Under the lid of a chocolate pot sits a ring that rests on the rim, centres the lid and sends condensed steam back into the pot. Take the middle of the rim's top as datum.

1. The rim is a rolled edge of 1.8 mm radius, centred at 34 mm radius and 1.8 mm down. The mouth below is 64.4 mm across.
2. The lid's brim falls outward at 12°. Its folded edge offers a slot 0.8 mm high that takes a flange up to 77 mm across.
3. The lid swings on a pin 44 mm from the axis and 1.5 mm down; the ring must not catch in the mouth.
4. Hot drink and steam at 100 °C touch it. No ledges that trap drink, no bare copper.
5. Only the lid's own weight presses it down.
6. Yearly need: 1,000.

One piece of 0.8 mm copper does both jobs: a flange for the brim's slot and a plain skirt for the mouth. It is spun as a flanged cup, its floor is bored away, and it is tinned all over.

The flange slopes at 12° like the brim, so it fills the slot and lies on the rolled rim along a circle. The skirt hangs 7 mm below the rim's top, which carries drips inside the wall.

The skirt leans inward by 5° and clears the neck by about 0.6 mm all round. The lean matters on the side away from the hinge. There the lower edge first swings outward as the lid rises, and it still passes about 0.8 mm clear of the mouth. With the floor gone there is no ledge inside the skirt, and the bend between skirt and flange is rounded for spinning and wiping.

Above the bend the ring alone would still trap drink. The lid's inside rises from the brim at 34.8 mm radius, but the flange climbs on inward to the crest of the bend at 32.9 mm, which leaves a groove about 0.36 mm deep. So the whole flange is sweated to the brim with tin, and the groove is filled and wiped to a fillet that falls from the lid to the crest.

The part in CadQuery (millimetres):

```python
"""Lid ring."""

from math import cos, radians, sin, tan
import cadquery as cq

THIN = 0.8  # sheet of body, bottom, spout and lid
SEAM_R = 1.5 * THIN  # outside of an edge that is folded round another sheet
BODY_H = 192
NECK_R = 33
WIRE_D = 2  # wire in the rolled rim
WIRE_R, WIRE_Z = NECK_R + WIRE_D / 2, BODY_H - THIN - WIRE_D / 2
BRIM_SLOPE, BRIM_OVER = 12, 4  # it runs on so far beyond its seat on the rim
BRIM_OUT = cq.Vector(cos(radians(BRIM_SLOPE)), -sin(radians(BRIM_SLOPE)))  # down the slope
BRIM_UP = cq.Vector(sin(radians(BRIM_SLOPE)), cos(radians(BRIM_SLOPE)))  # square to it
BRIM_EDGE = cq.Vector(WIRE_R, WIRE_Z - BODY_H) + BRIM_OUT * BRIM_OVER + BRIM_UP * (WIRE_D / 2 + SEAM_R)  # centre of the fold
RING_R, RING_H = NECK_R - THIN - 0.3, 7  # plain skirt that enters the mouth
RING_TAPER = 5  # its lead into the mouth
BEND_R = 2.5 * THIN  # inside of the ring, between skirt and flange

# The inside of the lid ring, from the skirt's edge to the end of its flange
r, end = RING_R - THIN, BRIM_EDGE + BRIM_UP * (THIN / 2)
top = end.y + (end.x - r) * tan(radians(BRIM_SLOPE))
start = cq.Vector(r - (top + RING_H) * tan(radians(RING_TAPER)), -RING_H)

# The other face of the sheet
start_back = start + cq.Vector(cos(radians(RING_TAPER)), -sin(radians(RING_TAPER))) * THIN
end_back = end - BRIM_UP * THIN

# Both faces bend about one centre
skirt_a, flange_a = 180 - RING_TAPER, 90 - BRIM_SLOPE
mid_a = (skirt_a + flange_a) / 2
reach = BEND_R / cos(radians((skirt_a - flange_a) / 2))
bend_x = r - reach * cos(radians(mid_a))
bend_y = top - reach * sin(radians(mid_a))


def on_bend(radius, angle):
    """A point of the bend between skirt and flange."""
    return bend_x + radius * cos(radians(angle)), bend_y + radius * sin(radians(angle))


result = (
    cq.Workplane("XZ")
    .moveTo(start.x, start.y)
    .lineTo(*on_bend(BEND_R, skirt_a))
    .threePointArc(on_bend(BEND_R, mid_a), on_bend(BEND_R, flange_a))
    .lineTo(end.x, end.y)
    .lineTo(end_back.x, end_back.y)
    .lineTo(*on_bend(BEND_R - THIN, flange_a))
    .threePointArc(on_bend(BEND_R - THIN, mid_a), on_bend(BEND_R - THIN, skirt_a))
    .lineTo(start_back.x, start_back.y)
    .close()
    .revolve(360, (0, 0, 0), (0, 1, 0))
)
```
